- A sealed camera on a mobile robot needs a foot that lets a technician aim it up or down and then lock it. The same foot serves on the deck, the boom and the wrist.
- Camera: 60 mm wide and high, 0.46 kg, with an M6 thread in each side on its tilt axis. Its body reaches 40 mm behind that axis, where its edges are chamfered by 3 mm, and 70 mm ahead. An M12 socket stands out 10 mm from its back.
- It must tilt 25 degrees nose up without touching its foot or the flat face below.
- Each seat has two M5 threads, 20 mm apart across the view. On the wrist the flat ends 16 mm behind them, at a round barrel whose crown stands 4 mm higher; foot and camera must clear that too.
- Jolts of 2 g, rain, and knocks from branches.
- 90 a year.

A U of folded sheet gives two ears and a foot in one piece, with no tool to pay for. It is 3 mm 5052-H32, laser-cut with all its holes and folded twice to a 4 mm inner radius; this alloy bends without cracking.

- The ears stand 60 mm apart inside, the camera's own width. Two M6 screws pull them against its sides, and friction holds the aim.
- The tilt axis is 48 mm above the seat. At 25 degrees nose up the camera's lower rear corner, 50 mm from the axis, would drop 44 mm if it were sharp; with its chamfer it drops 43 mm. That clears the flat by 5 mm, but the wrist's barrel, 44 mm below the axis, by only 1 mm. The foot ends 15 mm behind its screws, 1 mm short of the barrel.
- The ears are 30 mm wide, and their tops are rounded to 12 mm so that they catch no leads or branches.
- Two 5.5 mm holes at ±10 mm take the foot screws, well inside the bends, so the heads sit flat.

The model, in build123d:

```python
"""Camera yoke."""

from build123d import *

CAMERA_W = 60
CAMERA_RISE = 48
CAMERA_FEET = (-10, 10)
CLEARANCE = {3: 3.4, 4: 4.5, 5: 5.5, 6: 6.6, 8: 9, 10: 11, 12: 13}
X, Y, Z = Vector(1, 0, 0), Vector(0, 1, 0), Vector(0, 0, 1)
ON_BASE = (Align.CENTER, Align.CENTER, Align.MIN)
CUT = Mode.SUBTRACT


def at(origin, z=Z, x=None):
    """The place whose origin, z axis and x axis are these."""
    z = Vector(z).normalized()
    return Location(Plane(Vector(origin), x_dir=x if x is not None else (Y if abs(z.X) > 0.99 else X - z * z.X), z_dir=z))


def outline(*corners):
    """A sketch through corners (x, y) or (x, y, radius)."""
    with BuildSketch(mode=Mode.PRIVATE) as shape:
        Polygon(*[corner[:2] for corner in corners], align=None)
        for x, y, *radius in corners:
            if radius:
                fillet(shape.vertices().sort_by_distance((x, y, 0))[0], radius[0])
    return shape.sketch


def drill(d, depth, mouths, face=Z):
    """Holes into the face that looks this way."""
    with Locations(*[at(mouth, -Vector(face)) for mouth in mouths]):
        Cylinder(d / 2, depth, align=ON_BASE, mode=CUT)


def folded(corners, thickness, radius):
    """The edge of a bent sheet: one face runs through the corners, and the metal lies to its left."""
    points = [Vector(*corner) for corner in corners]
    ways = [(b - a).normalized() for a, b in zip(points, points[1:])]
    near, far = [], []
    for point, before, after in zip(points, ways[:1] + ways, ways + ways[-1:]):
        other = point + Z.cross(before + after) * (thickness / (1 + before.dot(after)))
        turn = before.cross(after).Z
        radii = [[], []] if abs(turn) < 1e-6 else [[radius + thickness], [radius]][:: 1 if turn > 0 else -1]
        near.append((point.X, point.Y, *radii[0]))
        far.append((other.X, other.Y, *radii[1]))
    return outline(*near, *far[::-1])


CAMERA_YOKE = [(-CAMERA_W / 2 - 3, CAMERA_RISE + 14), (-CAMERA_W / 2 - 3, 0), (CAMERA_W / 2 + 3, 0), (CAMERA_W / 2 + 3, CAMERA_RISE + 14)], 3, 4

t = CAMERA_YOKE[1]
half = CAMERA_W / 2 + t
with BuildPart() as yoke:
    extrude(Plane.XZ * folded(*CAMERA_YOKE), 15, both=True)
    fillet(yoke.edges().filter_by(Axis.X).group_by(Axis.Z)[-1], 12)
    drill(CLEARANCE[5], t, [(x, 0, t) for x in CAMERA_FEET])
    drill(CLEARANCE[6], 2 * half, [(half, 0, CAMERA_RISE)], X)

result = yoke.part
```
